This is the driven stub shaft of an antenna's tilt axis. It takes torque from a belt pulley outside a fixed arm to the cradle inside it.

Datum is the cradle's side face, looking outward along the axis. The cradle has a 20 mm bore there, four 4.5 mm holes at radius 18 mm, at 45°, and a 4 mm dowel hole at the same radius, at 0°. The arm begins 17 mm out.

Two ball bearings, 20 × 32 × 7 mm, sit side by side from 19 to 33 mm. Their housing has a 28 mm mouth. The aluminium pulley has a 16 mm bore with a 5 mm keyway; it is 25 mm long and starts at 33 mm, against the outer bearing. Its belt runs centred at 49.5 mm.

Peak torque is 18 N m, with 314 N of belt pull. There must be no end play, and the pulley must come off outward. Damp air, -40 to +55 °C, 40 a year.

The shaft sees torque, bending and damp, and its bearing seat can't carry a coating. It is turned from 303 stainless bar and passivated.

A spigot, 4 mm long, centres it in the cradle. The 48 mm flange, 6 mm thick, has four M4 threads and the dowel's hole, so torque doesn't rely on friction alone. A 24 mm shoulder reaches 19 mm out and meets the first bearing's inner ring.

The 20 mm seat stops at 32.7 mm, 0.3 mm short of the bearings' end. The pulley therefore presses on the ring and not on the shaft's step. The shaft's end lies 0.3 mm inside the pulley, so an M6 end screw with a washer clamps pulley and both bearings in one stack.

At 16 mm diameter, torsion gives 16 × 18000 / (π × 16³) = 22 MPa before the keyseat's notch. Belt pull bends the step with 314 × 16.8 / 402 = 13 MPa. The 5 mm keyseat is 16 mm long.

The part in build123d (millimetres):

```python
"""Drive trunnion."""

from functools import cache
from math import cos, radians, sin
from build123d import *

PITCH = {2: 0.4, 3: 0.5, 4: 0.7, 5: 0.8, 6: 1, 6.35: 0.706, 8: 1.25, 10: 1.5, 12: 1.5, 32: 1.5}
SLIP = 0.04
LEAD = 0.3  # lead-in of milled bores; turned pieces have twice as much
CLAMP_GAP = 0.3  # left under whatever clamps a bearing's ring, so that it bears on that ring alone
DOWEL = 4
END_SCREW_DEPTH = 12
BELT_MARGIN = 1
EL_BELT_W = 15
EL_PULLEY_W = EL_BELT_W + 2 * BELT_MARGIN
KEY_L = 16
KEYSEAT = {3: 1.8, 5: 3}
YOKE_X = 123
SHAFT_D = 20
BALL_RACE_W = 7
SHOULDER_D = 24
HOUSING_LIP = 2
CAP_Z = HOUSING_LIP + 2 * BALL_RACE_W  # the drive side's bearings end so far from the arm's inner face
EL_HUB_H = 8
EL_BORE = 16
EL_KEY_Z = EL_HUB_H + 6
CHEEK_X = 98
CHEEK_T = 8
TRUNNION_X = CHEEK_X + CHEEK_T
TRUNNION_FLANGE_D = 48
DRIVE_FLANGE_T = 6
TRUNNION_SCREW_R = 18
DOWN = (Align.CENTER, Align.CENTER, Align.MAX)
CUT = Mode.SUBTRACT


def spot(x, y, z, way=(0, 0, 1)):
    """A place on a face; its z axis points out of the work."""
    return Plane((x, y, z), z_dir=way).location


def polar(r, angle):
    return r * cos(radians(angle)), r * sin(radians(angle))


def circle_of(count, r, z=0, start=0, way=(0, 0, 1)):
    return [spot(*polar(r, start + 360 * k / count), z, way) for k in range(count)]


def on(frames, places):
    """Every place in every frame."""
    frames, places = ([x] if isinstance(x, Location) else x for x in (frames, places))
    return [frame * place for frame in frames for place in places]


def drill(places, d, depth):
    with Locations(*places):
        Cylinder(d / 2, depth, align=DOWN, mode=CUT)


def tap(places, size, depth):
    """A blind thread, with the tapping drill's run-out below it."""
    drill(places, size, depth)
    drill(places, round(size - PITCH[size], 1), depth + 2 * PITCH[size])


def half_section(*points):
    """A turned outline of (r, z) points; a third number chamfers that corner."""
    outline = []
    for before, here, after in zip(points[-1:] + points[:-1], points, points[1:] + points[:1]):
        corner = Vector(here[:2])
        outline += [corner + (Vector(other[:2]) - corner).normalized() * here[2] for other in (before, after)] if len(here) > 2 else [corner]
    return Face(Wire.make_polygon([(p.X, 0, p.Y) for p in outline]))


def turn(*points, mode=Mode.ADD):
    revolve(half_section(*points), Axis.Z, mode=mode)


C = 2 * LEAD
TRUNNION_SCREWS, TRUNNION_DOWEL = circle_of(4, TRUNNION_SCREW_R, start=45), spot(TRUNNION_SCREW_R, 0, 0)


def lifted(places, z):
    return on(Pos(0, 0, z), places)


TRUNNION_SHOULDER = YOKE_X + HOUSING_LIP - TRUNNION_X
PULLEY_SEAT = YOKE_X + CAP_Z - TRUNNION_X
DRIVE_TRUNNION_L = PULLEY_SEAT + EL_HUB_H + EL_PULLEY_W - CLAMP_GAP
PULLEY_KEY = Pos(EL_BORE / 2 - KEYSEAT[5], 0, PULLEY_SEAT + EL_KEY_Z) * Rot(0, 90, 0)


def keyseat(place, width):
    with BuildSketch(place, mode=Mode.PRIVATE) as seat:
        SlotOverall(KEY_L, width)
    extrude(seat.sketch, width, mode=CUT)


def trunnion(bore_d, flange, hole, *journal):
    """Origin on the face that lies on the cheek."""
    pilot = (SHAFT_D - SLIP) / 2
    with BuildPart(mode=Mode.PRIVATE) as piece:
        turn((bore_d / 2, -4), (pilot, -4, C), (pilot, 0), (TRUNNION_FLANGE_D / 2, 0, LEAD), (TRUNNION_FLANGE_D / 2, flange, LEAD), ((SHOULDER_D - SLIP) / 2, flange), *journal)
        drill(lifted(TRUNNION_SCREWS, flange), hole, flange)
        drill(lifted([TRUNNION_DOWEL], flange), DOWEL, flange)
    return piece.part


@cache
def make_drive_trunnion():
    """Its end screw draws the keyed pulley against both bearings' inner rings."""
    step, end = PULLEY_SEAT - CLAMP_GAP, (EL_BORE - SLIP) / 2
    blank = trunnion(0, DRIVE_FLANGE_T, 4, ((SHOULDER_D - SLIP) / 2, TRUNNION_SHOULDER, LEAD), (SHAFT_D / 2, TRUNNION_SHOULDER), (SHAFT_D / 2, step, C), (end, step),
                     (end, DRIVE_TRUNNION_L, C), (0, DRIVE_TRUNNION_L))
    with BuildPart() as piece:
        add(blank)
        tap([spot(0, 0, DRIVE_TRUNNION_L)], 6, END_SCREW_DEPTH)
        keyseat(PULLEY_KEY, 5)
    return piece.part


result = make_drive_trunnion()
```
